Seat for one rotor motor at the end of a quadcopter's arm.

Requirements, from the motor's axis, with x along the arm:
- Below, two tube clamps, each 6 mm long and 30 mm wide, centred at x = ±25. Their M3 bolts stand at y = ±11.5.
- Above, a motor base 37 mm across, with four M3 threads on a 25 mm circle at 45° to x. They are 3.5 mm deep, for screws 5 mm long.
- The motor's bearing seat is open below, 9 mm across. Its shaft clip must be reachable once the seat is off the arm.
- The arm's 16 mm tube passes 3 mm under the clamps' top faces.
- Thrust is 21 N upward, motor torque 0.4 N m. In a hard landing the motor and propeller press down with 25 N.
- It lies in the propeller's downwash, so width costs lift.
- 600 a year.

A flat plate bridges the two clamps, so it can be laser-cut from 5052 sheet, tumbled and anodised, with no tooling.

Thickness is 1.5 mm. That lets the 5 mm screws fill the motor's 3.5 mm threads. A hard landing bends the plate most, between clamps and motor screws: 12.5 N × 16.2 mm = 203 N mm. Across the screw holes 24.6 mm of width is left, so the stress is 203 / 9.2 = 22 MPa, about a ninth of yield.

The outline is 57 × 31 mm with 3.5 mm corners. It overlaps the clamps by 0.5 mm at the ends and sides, and stays narrower than the motor, so it adds little to the blocked downwash.

A 10 mm centre hole clears the open bearing seat and gives access to the clip. All eight screw holes are 3.2 mm. Button heads, 1.65 mm high, fit in the 3 mm above the tube.

The part in build123d (millimetres):

```python
"""Motor plate."""

import math
from build123d import *

SIDES = (1, -1)
M2 = 2
M25 = 2.5
M3 = 3
M4 = 4
CLEAR = {M2: 2.4, M25: 2.9, M3: 3.2, M4: 4.5}
SADDLE_AT = 25
SADDLE_BOLT = 11.5
MOUNT_T = 1.5
MOUNT_L, MOUNT_W, MOUNT_R = 57, 31, 3.5
MOUNT_SHAFT_HOLE = 10
BASE_HOLES = 25


def polar(radius, degrees):
    return radius * math.cos(math.radians(degrees)), radius * math.sin(math.radians(degrees))


def cross(diameter):
    """Four places on a circle, at 45 degrees to the axes."""
    return [polar(diameter / 2, 45 + 90 * k) for k in range(4)]


SADDLE_HOLES = [(x * SADDLE_AT, y * SADDLE_BOLT) for x in SIDES for y in SIDES]

with BuildPart() as plate:
    with BuildSketch():
        RectangleRounded(MOUNT_L, MOUNT_W, MOUNT_R)
        Circle(MOUNT_SHAFT_HOLE / 2, mode=Mode.SUBTRACT)
        with Locations(*SADDLE_HOLES, *cross(BASE_HOLES)):
            Circle(CLEAR[M3] / 2, mode=Mode.SUBTRACT)
    extrude(amount=MOUNT_T)

result = plate.part
```
